Between the eyepieces of our opera glasses, a nut sits on the eye side of a flat bridge plate. It looks unfinished and its corners could scratch. Please design a cover for it.

The nut is M3, 5.5 mm across flats (6.35 mm across corners) and 2.4 mm high. The end of its screw stands 2.7 mm above the plate. The plate forms a round boss there, 10 mm in diameter, concentric with the nut. The eyecups reach 8.5 mm above the plate, and the cover must stay well below them to keep clear of the nose.

The cover carries no load beyond an accidental touch. The nut is locked before the cover goes on and need not be reached in normal service. The look should match the dark mother-of-pearl on the eyecups. One per glass, 1,000 a year.

A small domed cap does this. I turn it from black pearlised acetate, recess first and dome second, and buff it. It is cemented to the plate.

The recess is 6.6 mm in diameter, which clears the nut's corners by about 0.12 mm a side and centres the cap by eye and touch. It is 3 mm deep, 0.3 mm more than the screw needs, so the cap sits on the plate and not on the screw. At 9 mm outside it leaves a rim 1.2 mm wide for the cement, and 0.5 mm of the boss shows all round.

The side is 3 mm high and the dome, of 7.5 mm radius, rises to 4.5 mm, about half the height of the eyecups. Over the corner of the recess the wall is still about 0.7 mm. A 0.6 mm radius removes the edge between side and dome.

The model, in FreeCAD:

```python
"""Centre button."""

import math

import FreeCAD as App
import Part
from FreeCAD import Vector

EDGE = 0.3  # half the radius between side and dome
BUTTON_D = 9
BUTTON_H = 4.5
BUTTON_SIDE = 3
BUTTON_R = 7.5
BUTTON_BORE = 6.6
BUTTON_DEPTH = 3

# a point halfway along the domed top
half_angle = math.asin(BUTTON_D / 2 / BUTTON_R) / 2
dome_mid = Vector(
    BUTTON_R * math.sin(half_angle),
    0,
    BUTTON_H - BUTTON_R * (1 - math.cos(half_angle)),
)

centre = Vector(0, 0, 0)
corner = Vector(BUTTON_D / 2, 0, 0)
shoulder = Vector(BUTTON_D / 2, 0, BUTTON_SIDE)
top = Vector(0, 0, BUTTON_H)

profile = Part.Wire([
    Part.LineSegment(centre, corner).toShape(),
    Part.LineSegment(corner, shoulder).toShape(),
    Part.Arc(shoulder, dome_mid, top).toShape(),
    Part.LineSegment(top, centre).toShape(),
])
button = Part.Face(profile).revolve(centre, Vector(0, 0, 1), 360)

rim = [
    e for e in button.Edges
    if e.isClosed() and abs(e.Vertexes[0].Z - BUTTON_SIDE) < 1e-5
]
button = button.makeFillet(2 * EDGE, rim)

result = button.cut(Part.makeCylinder(BUTTON_BORE / 2, BUTTON_DEPTH))
Part.show(result)
```
